- Holds four live female contacts on the body side of a drone's plug-in arm, clear of the aluminium around them.
- Datum: the socket's flange face; z outward along the arm, mm.
- Metal socket: 22 bore down to a floor at z = -21, then 16.2 bore to its back at z = -24. Six notches in that floor, 60° apart, are 3 wide and reach radius 9.3. A key pin's tip stands in the bore at radius 9.6.
- Six stations each need this part at another notch, and it must not turn.
- Arriving arm: a metal sleeve with 16 bore, mouth at z = -18.5. Inside it an insulator ends at z = -7.5, with a coding tongue 9 wide, below y = -5, reaching z = -17.5.
- Contacts, 13 long: 4.5 diameter at (±3.3, -1), 2.8 at (±2.1, 4). Leads of 3.4 and 1 leave backward.
- 30 A at 22.2 V.
- 180 a year.

One shape has to serve six stations, so the coding comes from how it is fitted. A lug 2.8 mm wide and 2 mm deep drops into any of the six notches and stops it turning. It is printed in PA12 powder, which insulates and needs no mould for the stepped pockets.

An 18.5 mm flange rests on the socket's floor and still passes the key pin. Behind it, the tail goes through the 16.2 mm bore and carries an M16 x 1 thread for a panel nut. A printed thread that fine would be rough, so it is turned afterwards, with a 1.5 mm relief at its start.

The 15.4 mm nose reaches into the arm's sleeve with 0.3 mm all round. A flat 4.7 mm from the axis lets the right tongue pass; a tongue at any other angle meets the nose. The contacts are glued in, 0.8 mm below the face, so flat metal laid across it touches nothing live. The thinnest wall between pockets is 1.2 mm.

The model, in OpenSCAD:

```openscad
// Socket insulator.

$fn = 96;

CHAMFER = 0.5;
NOSE_L = 11;
PILOT_L = 29.5;
SOCKET_FLOOR = -21;
CONTACT_D = 16;
CONTACT_FLANGE = 18.5;
CONTACT_BACK = -31;
CONTACT_RELIEF_D = 14.6;
CONTACT_RELIEF_L = 1.5;
CONTACT_LUG = 2;
// [body diameter, lead diameter]
POWER_BULLET = [4.5, 3.7];
SIGNAL_BULLET = [2.8, 1.8];
BULLET_SLEEVE = 13;
BULLET_PLAY = 0.2;
BULLET_SINK = 0.8;
POWER_POLES = [[-3.3, -1], [3.3, -1]];
SIGNAL_POLES = [[-2.1, 4], [2.1, 4]];
POLES = [[POWER_POLES, POWER_BULLET], [SIGNAL_POLES, SIGNAL_BULLET]];
PLUG_FACE = -7.5;
CONTACT_NOSE = 15.4;
CONTACT_GAP = 0.5;
SOCKET_FACE = PLUG_FACE - CONTACT_GAP;
CODE_FLAT = 5;
NOTCH_W = 3;
NOTCH_R = 7.8;
NOTCH_PLAY = 0.2;
SHELL_PLAY = 0.3;
C = CHAMFER;
PILOT_END = NOSE_L - PILOT_L;
CONTACT_RUN_OUT = SOCKET_FLOOR - CONTACT_LUG - CONTACT_RELIEF_L;
CONTACT_TAIL = [
    [CONTACT_D - 1.4, CONTACT_BACK],
    [CONTACT_D, CONTACT_BACK + 0.7],
    [CONTACT_D, CONTACT_RUN_OUT],
    [CONTACT_RELIEF_D, CONTACT_RUN_OUT],
    [CONTACT_RELIEF_D, SOCKET_FLOOR - CONTACT_LUG],
    [CONTACT_D, SOCKET_FLOOR - CONTACT_LUG],
    [CONTACT_D, SOCKET_FLOOR]
];
flange = PILOT_END - CONTACT_GAP;
eps = 0.1;

// Half the section of a round piece, from [diameter, z] points.
module section(points) {
    polygon([for (p = points) [p[0] / 2, p[1]]]);
}

module body() {
    rotate_extrude()
        section(concat(
            [[0, CONTACT_BACK]],
            CONTACT_TAIL,
            [
                [CONTACT_FLANGE, SOCKET_FLOOR],
                [CONTACT_FLANGE, flange],
                [CONTACT_NOSE, flange],
                [CONTACT_NOSE, SOCKET_FACE - C],
                [CONTACT_NOSE - 2 * C, SOCKET_FACE],
                [0, SOCKET_FACE]
            ]
        ));
}

// the lug that takes one of the socket's notches
module lug() {
    translate([0, 0, SOCKET_FLOOR - CONTACT_LUG])
        linear_extrude(CONTACT_LUG + eps)
            hull()
                for (x = [NOTCH_R - NOTCH_W, NOTCH_R])
                    translate([x, 0])
                        circle(d = NOTCH_W - NOTCH_PLAY);
}

module bullet_hole(body, lead) {
    depth = BULLET_SINK + BULLET_SLEEVE;
    translate([0, 0, SOCKET_FACE - depth])
        cylinder(d = body + BULLET_PLAY, h = depth + eps);
    translate([0, 0, CONTACT_BACK - eps])
        cylinder(d = lead, h = SOCKET_FACE - CONTACT_BACK + 2 * eps);
}

difference() {
    union() {
        body();
        lug();
    }

    // the flat that lets the coding tongue pass
    translate([-CONTACT_D / 2, SHELL_PLAY - CODE_FLAT - CONTACT_D, flange])
        cube(CONTACT_D);

    for (group = POLES)
        for (pole = group[0])
            translate(pole)
                bullet_hole(group[1][0], group[1][1]);
}
```
